Inside a closed, fanless housing, the mains supply and motor driver need a carrier along one side wall. Datum: x from the housing's front, y from its middle, z from the base plate's top.

The supply (100 × 60 × 30 mm, 210 g) has M3 threads in its back on 80 × 40 mm, centred at x 110, z 59. The driver (86 × 55 × 21 mm, 120 g) has them on 70 × 36 mm at x 208, z 59. Both backs lie in the plane y = 104. Together they shed up to 12 W, which must reach the base.

The base has M4 threads at x 51 and 260, y 95. A 40 mm wide cable channel centred on x 180 rests at z 105, held by M3 screws at x 171 and 189, y 92. The mains wires need a tie point at x 217, y 52, at the same height.

The housing's ribs begin at y 108.5. A carriage sweeps out to y 85, up to z 22. Quantity: 20 a year.

Two cases on a wall, a foot on the base and a shelf for the channel: that is one sheet with a few folds, so I cut it by laser from 2 mm aluminium and bend it.

The foot runs the plate's whole length, 223 mm, because it is also the way out for the heat. Taking 12 W down 59 mm through a section of 223 × 2 mm costs about 12 K. The foot is 17 mm wide and stops 4 mm short of the carriage's path.

At the top two heads fold inward. One is 40 mm long and 22 mm wide, matches the channel, and has holes for pressed-in M3 nuts, since nobody can hold a loose nut there. The other is a narrow tongue, 20 mm long, that reaches 62 mm in to the mains tie's 4 mm hole.

All flanges point inward, so outside the wall only the heads of the case screws stand proud, by 2.4 mm.

The part in CadQuery (millimetres):

```python
"""Power plate. Here z counts from the table, 9 mm below the base plate's top; x and y are the brief's."""

import cadquery as cq

CLEAR = {3: 3.4, 4: 4.5, 5: 5.5, 6: 6.6}
FOOT_H = 3
BASE_T = 6
DECK = FOOT_H + BASE_T
PLATE_Y, PLATE_T, PLATE_TOP, PLATE_EDGE, TAB_L, TAB_HOLE = 106, 2, 114, 5, 17, 11
BRACE_X = 180
BRACE_W = 40
BRACE_PITCH = (18, 184)
BRACE_SEAT = (BRACE_X - BRACE_W / 2, BRACE_X + BRACE_W / 2, 22)
POWER_PLATE = dict(front=44, rear=267, feet=[(44, 267)], screws=(51, 260), heads=[BRACE_SEAT, (212, 232, 62)])
SUPPLY_AT = (110, 68)
SUPPLY_PITCH = (80, 40)
DRIVER_AT = (208, 68)
DRIVER_PITCH = (70, 36)
STANDOFF_D = 4.2
TIE_HOLE = 4
MAINS_TIES = [(217, 52)]


def grid(a, b):
    """The four corners of a hole pattern."""
    return [(u * a / 2, v * b / 2) for u in (-1, 1) for v in (-1, 1)]


TAB_SCREWS = [(x, PLATE_Y - TAB_HOLE) for x in POWER_PLATE["screws"]]
POWER_HOLES = [(at[0] + u, at[1] + v) for at, pitch in ((SUPPLY_AT, SUPPLY_PITCH), (DRIVER_AT, DRIVER_PITCH)) for u, v in grid(*pitch)]
BRACE_SCREWS = [(BRACE_X + u, v) for u, v in grid(*BRACE_PITCH) if v > 0]
POWER_FLANGE_HOLES = [(DECK, CLEAR[4], TAB_SCREWS), (PLATE_TOP, STANDOFF_D, BRACE_SCREWS), (PLATE_TOP, TIE_HOLE, MAINS_TIES)]


def angle_section(plane, foot, top, t):
    """A folded L with its outside corner at the origin, and an inside radius of one thickness."""
    return (
        cq.Workplane(plane)
        .moveTo(2 * t, 0)
        .lineTo(foot, 0)
        .lineTo(foot, t)
        .lineTo(2 * t, t)
        .tangentArcPoint((t, 2 * t), relative=False)
        .lineTo(t, top)
        .lineTo(0, top)
        .lineTo(0, 2 * t)
        .tangentArcPoint((2 * t, 0), relative=False)
        .close()
    )


def flanges_of(feet, heads, **_):
    """Each flange of a side plate: front, rear, width, the height of its outer face, and the way from there to the wall."""
    return [(*foot, TAB_L, DECK, 1) for foot in feet] + [(*head, PLATE_TOP, -1) for head in heads]


def wall_of(front, rear, holes, d, **_):
    """The upright part of a side plate."""
    wall = (
        cq.Workplane("XZ", origin=(0, PLATE_Y, 0))
        .center((front + rear) / 2, (DECK + PLATE_TOP) / 2)
        .rect(rear - front, PLATE_TOP - DECK - 2 * PLATE_EDGE)
        .extrude(PLATE_T)
        .edges("|Y and >Z")
        .fillet(4)
    )
    drills = cq.Workplane("XZ", origin=(0, PLATE_Y, 0)).pushPoints(holes).circle(d / 2).extrude(PLATE_T)
    return wall.cut(drills)


def side_plate(flange_holes, **plate):
    """An upright sheet on long folded feet, with heads for the cable channel and the mains tie; all flanges point to the middle of the base."""
    sheet = wall_of(**plate)
    for front, rear, width, z, way in flanges_of(**plate):
        plane = cq.Plane(origin=((front + rear) / 2, PLATE_Y, z), xDir=(0, -1, 0), normal=(-way, 0, 0))
        sheet = sheet.union(angle_section(plane, width, PLATE_EDGE + 1, PLATE_T).extrude((rear - front) / 2, both=True))
    for z, d, holes in flange_holes:
        sheet = sheet.cut(cq.Workplane("XY", origin=(0, 0, z)).pushPoints(holes).circle(d / 2).extrude(1.5 * PLATE_T, both=True))
    return sheet


result = side_plate(POWER_FLANGE_HOLES, holes=POWER_HOLES, d=CLEAR[3], **POWER_PLATE)
```
